The idle drum at the end of a belt conveyor turns on an axle that stands still but can be shifted to tension and track the belt. Positions count along the axle from the drum's middle.

- Bearings: two 6004 (20 × 42 × 12 mm), inner faces at 50 mm. Their outer rings turn with the drum. The front one locates it; the rear one needs 1 mm of freedom each way.
- Side plates: from 70 to 78 mm, with slots 16.4 mm high along the belt. The axle slides in them and must not turn.
- Tension screws: M8 at 90 mm on both sides, square to the axle, 600 N each. A lock nut tightens on each from the drive's side.
- Finger guard: it moves with the axle. Its face lies 43 mm from the axis toward the drive, on two 35 mm spacer sleeves at 74 mm, with M5 screws.
- Dry workshop, wood dust; 100 a year.

Since the axle stands still, the belt always loads the same side of the inner rings. They can therefore slide on, and the seats are 19.98 mm.

The axle is turned from C45, 198 mm long and 25 mm thick between the bearings. At the front, shoulder and circlip hold the bearing closely. At the rear both stand 1 mm further off, which gives the freedom asked for.

Flats 16 mm apart on both ends run in the slots with 0.4 mm of play and keep the axle from turning. At each end a third flat, on the drive's side, 8 mm from the axis and 31 mm long, seats the lock nut and the guard's sleeve: 8 + 35 = 43 mm.

The M8 and M5 threads go right through the axle, 18 mm long. So the tension screws pull on it directly, with no separate fork.

Each screw pulls 34 mm outside the bearing's middle: 600 × 34 = 20.4 N m, or 26 MPa in the 20 mm section. The axle is zinc plated with its seats masked.

CAD program (build123d, mm):

```python
"""Tail axle. Its origin is the drum's middle; z points to the front and x toward the drive."""

from build123d import *

SIDES = (-1, 1)  # rear, front
DRUM_BEARING = (20, 42, 12, 27, 0.6)  # 6004, in the tail drum
SHAFT_CLIP = (19, 1.3, 1.2)  # DIN 471 20: groove diameter, groove width, ring thickness
SLIDING = 0.02
EDGE = 0.5
CORNER_R = 0.4
DRUM_D = 82
BED_W = 140
WEB = BED_W / 2
DRUM_NIP_GAP = 2
DRUM_NIP_R = DRUM_D / 2 + DRUM_NIP_GAP
TAIL_NIP_SCREW_Y = 74
NIP_SLEEVE = (5.3, 8, 35)
SHELL_STEP = 50
SHAFT_D = 30
SHAFT_LEAD = 1
REAR_FLOAT = 1  # the drum is located at the front; its rear bearing stays clear of shoulder and circlip
AXLE_D = 25
AXLE_FLATS = 16
AXLE_FLATS_FROM = WEB + 0.5
AXLE_RUN_OUT = 4
AXLE_END = 99
AXLE_SEAT, AXLE_SEAT_L = DRUM_NIP_R - NIP_SLEEVE[2], 31  # the seat of lock nut and sleeve: from the axis, and its length
TAIL_SCREW_Y = 90
TO_TAIL = Rot(0, 90, 0)  # turns z to x, which on this part points toward the drive


def turned(*points):
    """The half section of a turned piece about z, from (radius, z) points; a third number rounds that corner."""
    with BuildSketch(Plane.XZ) as section:
        with BuildLine():
            Polyline(*[corner[:2] for corner in points], close=True)
        make_face()
        for r, z, radius in [corner for corner in points if len(corner) == 3]:
            fillet(section.vertices().sort_by_distance((r, z, 0))[0], radius)
    return section.sketch


def other_end(points):
    return [(r, -z, *radius) for r, z, *radius in points]


def rim(d, z, edge=EDGE):
    """The chamfered upper end of a round."""
    return [(d / 2 - edge, z), (d / 2, z - edge)]


def circlip_grooves(front, rear):
    """DIN 471, by their inner flanks."""
    with BuildSketch(Plane.XZ) as grooves:
        with Locations(*[(SHAFT_CLIP[0] / 2, k * (z + SHAFT_CLIP[1] / 2)) for k, z in zip(SIDES, (rear, front))]):
            Rectangle(SHAFT_D, SHAFT_CLIP[1], align=(Align.MIN, Align.CENTER))
    return grooves.sketch


AXLE_JOURNAL_D = DRUM_BEARING[0] - SLIDING  # shaft seat 6004
AXLE_JOURNALS = [[*rim(AXLE_JOURNAL_D, AXLE_END, SHAFT_LEAD), (AXLE_JOURNAL_D / 2, SHELL_STEP - play, CORNER_R), *rim(AXLE_D, SHELL_STEP - play)]
                 for play in (0, REAR_FLOAT)]
AXLE_GROOVES = [SHELL_STEP + DRUM_BEARING[2] + play for play in (0, REAR_FLOAT)]
AXLE_TAPS, AXLE_NIP_TAPS = [[Pos(AXLE_SEAT, 0, k * y) * TO_TAIL for k in SIDES] for y in (TAIL_SCREW_Y, TAIL_NIP_SCREW_Y)]

front, rear = AXLE_JOURNALS
with BuildPart() as axle:
    revolve(turned((0, AXLE_END), *front, *reversed(other_end(rear)), (0, -AXLE_END)), Axis.Z)
    revolve(circlip_grooves(*AXLE_GROOVES), Axis.Z, mode=Mode.SUBTRACT)
    with BuildSketch(Plane.YZ):  # flats that run in the tail plates
        with GridLocations(AXLE_FLATS + 2 * AXLE_RUN_OUT, 2 * AXLE_END, 2, 2):
            SlotCenterToCenter(2 * (AXLE_END - AXLE_FLATS_FROM), 2 * AXLE_RUN_OUT, rotation=90)
    extrude(amount=AXLE_D, both=True, mode=Mode.SUBTRACT)
    with Locations(*[(AXLE_SEAT, 0, k * (AXLE_END - AXLE_SEAT_L / 2)) for k in SIDES]):  # seats of the lock nuts and sleeves
        Box(AXLE_D, AXLE_D, AXLE_SEAT_L, align=(Align.MIN, Align.CENTER, Align.CENTER), mode=Mode.SUBTRACT)
    with Locations(*AXLE_TAPS):  # M8
        Hole(4)
    with Locations(*AXLE_NIP_TAPS):  # M5
        Hole(2.5)

result = axle.part
```
